Here the current passes from a fixed copper bar to a pair of swinging disconnector blades: 630 A continuous, outdoors, with no cover.

Datum is the bar's axis and the shoulder where its diameter drops from 26 to 20 mm. The 20 mm tip is 26 mm long. The blades pivot 28 mm out from the shoulder and 36 mm above the axis, on an M8 bolt whose springs press them inward with 380 N. Their inner faces are 10 mm apart, each blade is 5 mm thick and 40 mm wide, and their rounded backs sweep a radius of 21.3 mm about the pivot. They swing from 28 degrees below horizontal to 29 above. Opening them loads the pivot with about 200 N vertically. The part must come off the bar with ordinary spanners. 1,800 a year, three per unit.

One piece of copper avoids an extra joint in the current path, so clamp and hinge are milled from a single block of hard copper ETP and silvered for the contact faces.

The lower half is a split clamp, 23 mm long, with a 20 mm bore and a 2 mm slit. An M8 bolt below the bar closes it, and a spanner takes it off. The wall beside the bore is 7 mm at the height of the axis, but only 3 mm under the sloping shoulders, and that is too weak for an M8 bolt at its usual 25 N m. The bolt would then pull with 16 kN, 22 mm from the axis, against a wall 11.5 mm from it: 16 × 22 / 11.5 = 31 kN on 3 × 23 = 69 mm², or 440 MPa, where hard copper yields at about 250. So the drawing calls for hard copper, and for 10 N m on this bolt whenever it is tightened. That gives 6.3 kN at the bolt and 175 MPa in the wall, and still presses each half onto the bar with more than 6 kN.

Above it stands a tongue 10 mm thick, the blades' spacing, with an 8.2 mm hole for their bolt. The clamp's shoulders slope in and blend into the tongue with a radius of 4 mm, which ends 14.4 mm above the axis. At the clamp's outer end the blades' backs come down to 15.3 mm, and so pass it by 0.9 mm. A radius of 6.5 mm, as under the shoulders, would end at 15.9 mm and stand 0.03 mm proud of the tongue where the backs pass, and they would rub on it as they swing.

The neck under the tongue is the tightest section: 10 × 23 mm, or 630 / 230 = 2.7 A/mm². It is short, with more copper above and below. Two profiles at right angles give the whole shape, which keeps the milling simple.

CAD program (build123d, mm):

```python
"""Hinge block. Its origin lies on the bar's axis, in the plane of the bar's shoulder; the bar's tip points to -x, and z is up."""

import math
from build123d import *

O = (0, 0)
CLEAR = {3: 3.4, 4: 4.5, 5: 5.5, 6: 6.6, 8: 9, 10: 11, 12: 13.5}
BAR_Z = 487
CT_END = -185
THROUGH_TIP = 20
CLAMP_L, CLAMP_BOLT, CLAMP_SLIT = 23, (-11, -22), 2  # the copper is hard, and the bolt takes 10 N m
JAW_T = 10
HINGE = (-213, 523)
BLADE_HOLE = 8.2
DOWN = (Align.CENTER, Align.CENTER, Align.MAX)
CUT = Mode.SUBTRACT


def outline(*corners):
    """A face through corners (u, v), rounded where a radius follows."""
    with BuildSketch() as face:
        Polygon(*[c[:2] for c in corners], align=None)
        for radius in sorted({c[2] for c in corners if len(c) > 2}):
            spots = [c[:2] for c in corners if c[2:] == (radius,)]
            fillet([v for v in face.vertices() if any(math.dist((v.X, v.Y), s) < 1e-4 for s in spots)], radius)
    return face.sketch


def drill(plane, d, depth, *spots):
    """Holes into the open part, from a plane that faces the drill."""
    with Locations(*[plane * Pos(*s) for s in spots or [O]]):
        Cylinder(d / 2, depth, align=DOWN, mode=CUT)


HINGE_EYE, HINGE_EAR = (HINGE[0] - CT_END, HINGE[1] - BAR_Z), 17


def hinge_block_front():
    """The clamp and the tongue, seen along the bar."""
    flank = [(10, -32), (10, -9.5, 6.5), (17, -4, 3), (17, 5.5, 3), (JAW_T / 2, 12, 4), (JAW_T / 2, HINGE_EYE[1] + HINGE_EAR)]  # the blades' backs swing past the 4 mm blend
    return Plane.YZ * outline(*flank, *[(-c[0], *c[1:]) for c in flank[::-1]])


def hinge_block_side():
    (x, z), ear = HINGE_EYE, HINGE_EAR
    return Plane.XZ * outline((-CLAMP_L, -32), (0, -32), (0, 17), (x + ear + 2, z + ear, 14), (x - ear, z + ear, 14), (x - ear, z - 14, 10), (-CLAMP_L, 21, 6.5))


with BuildPart() as block:
    extrude(hinge_block_front(), HINGE_EYE[0] - HINGE_EAR)
    extrude(hinge_block_side(), 20, both=True, mode=Mode.INTERSECT)
    drill(Plane.YZ, THROUGH_TIP, CLAMP_L)
    with Locations((-CLAMP_L / 2, 0, 0)):
        Box(CLAMP_L, CLAMP_SLIT, 32, align=DOWN, mode=CUT)
    drill(Plane.XZ.offset(20), CLEAR[8], 40, CLAMP_BOLT)
    drill(Plane.XZ.offset(20), BLADE_HOLE, 40, HINGE_EYE)

result = block.part
```
